In a rectifier module, this tile insulates one AC conductor from an earthed copper base and lets the heat of a 14 mm square, 110 W diode chip through. A copper foil of 15 x 39 mm, 0.3 mm thick, is joined to each face, centred on the tile. Measured from that centre, the room is 9.5 mm to either side in x, 21.5 mm toward the rear wall and 28 mm toward the front. The tile must hold 2,500 V for one minute under insulating gel, and add no more than 0.15 K/W. It sees -40 to 110 °C in service and a furnace joint before that. The yearly need is 100,000, at the lowest cost that meets these figures.

Alumina meets the heat limit at far lower cost than aluminium nitride. At 0.63 mm thick, and counting only the area under the chip, it adds 0.00063/(24 x 0.000196) = 0.13 K/W. The test voltage puts 2.5/0.63 = 4 kV/mm on it, well within what alumina holds.

The tile measures 18 x 42 mm, which leaves a bare margin of 1.5 mm round the foils on both faces. From foil to foil round the edge is then 1.5 + 0.63 + 1.5 = 3.6 mm. The way to earth is shorter, as the copper base runs on under the margin, only the lower foil's 0.3 mm below the tile: 1.5 + 0.63 + 0.3 = 2.4 mm. The test voltage puts 2.5/2.4 = 1 kV/mm on that, which the gel holds.

It is cut from cast tape and fired, so it stays a plain flat plate with corners rounded to 1 mm. Metallised and nickel-plated lands take the braze; the margins stay bare.

The model, in build123d:

```python
"""AC ceramic."""

from build123d import *

CERAMIC_T = 0.63
FOIL_R = 1
MARGIN = 1.5
FOIL_L = 39
AC_FOIL_W = 15


def flat_piece(length, width, thickness, radius):
    with BuildPart() as piece:
        with BuildSketch():
            RectangleRounded(length, width, radius)
        extrude(amount=thickness)
    return piece.part


foil_w = AC_FOIL_W

result = flat_piece(foil_w + 2 * MARGIN, FOIL_L + 2 * MARGIN, CERAMIC_T, FOIL_R)
```
